We need the floor of a 1,250 mm beam, folded from 3 mm sheet, that carries a hand racking mechanism for a circuit breaker's truck. Measure x from mid-length, y back from the beam's front face, z up from its underside.

- The face's back is at y = 3. Between x = -584.15 and 584.15 the face stops 5 mm up, so the floor may pass forward beneath it. A sliding plate in front comes down to z = 6.
- The beam's rear edge is at y = 55.
- End plates and a thrust plate (x = -228 to -104) stand on the floor at z = 5.
- An earthing bar, y = 12 to 50, slides 75 mm along it. Two studs with 5.5 mm bores guide the bar at x = -213 and 451, y = 37.

A jammed truck bends the beam horizontally with 2.6 kN m; allow about 230 MPa at the rear edge. Indoors, dusty, greased yearly. 1,000 a year.

This floor closes the beam, shares its bending and gives the earthing bar a flat track. I cut it by laser from 5 mm S355 plate. At an estimated 230 MPa, S235 would be practically at its yield of 235 MPa.

Behind the face it is 1,250 mm long and 52 mm deep, ending flush with the beam's rear edge. A lip 1,168 mm long passes through the gap with 0.15 mm to spare at each end and stands 22 mm out in front. It puts steel well forward of the beam's bending axis, which lowers the stress at the rear edge. Its top lies 1 mm below the sliding plate's lowest position. The lip's front corners have 2 mm radii.

Two holes are drilled and tapped M5 for the studs' screws. The full 5 mm of plate gives one diameter of thread, enough for studs that guide and stop a hand-moved bar. The floor is stitch-welded inside the beam, then zinc plated with it.

CAD program (CadQuery, mm):

```python
"""Sill. The beam's floor; its lip stands out under the face."""

import cadquery as cq

SHEET = 3
PLATE = 5
BEAM_L = 1250
BEAM_D = 55
LIP_L, LIP_D = 1168, 22
TOP_HOLES_X = (-338, -307, -244, -213, 451)
TOP_HOLE_Y = 37
STUD_XS, STUD_Y = TOP_HOLES_X[-2:], TOP_HOLE_Y  # the studs stand under the last two holes in the beam's top, through which a key reaches their screws


outline = [
    (-BEAM_L / 2, BEAM_D),
    (-BEAM_L / 2, SHEET),
    (-LIP_L / 2, SHEET),
    (-LIP_L / 2, -LIP_D),
    (LIP_L / 2, -LIP_D),
    (LIP_L / 2, SHEET),
    (BEAM_L / 2, SHEET),
    (BEAM_L / 2, BEAM_D),
]

sill = (
    cq.Workplane("XY")
    .polyline(outline)
    .close()
    .extrude(PLATE)
    .edges("|Z")
    .edges("<Y")
    .fillet(2)
    .faces(">Z")
    .workplane(origin=(0, 0, PLATE))
    .pushPoints([(x, STUD_Y) for x in STUD_XS])
    .hole(5)
)

result = sill
```
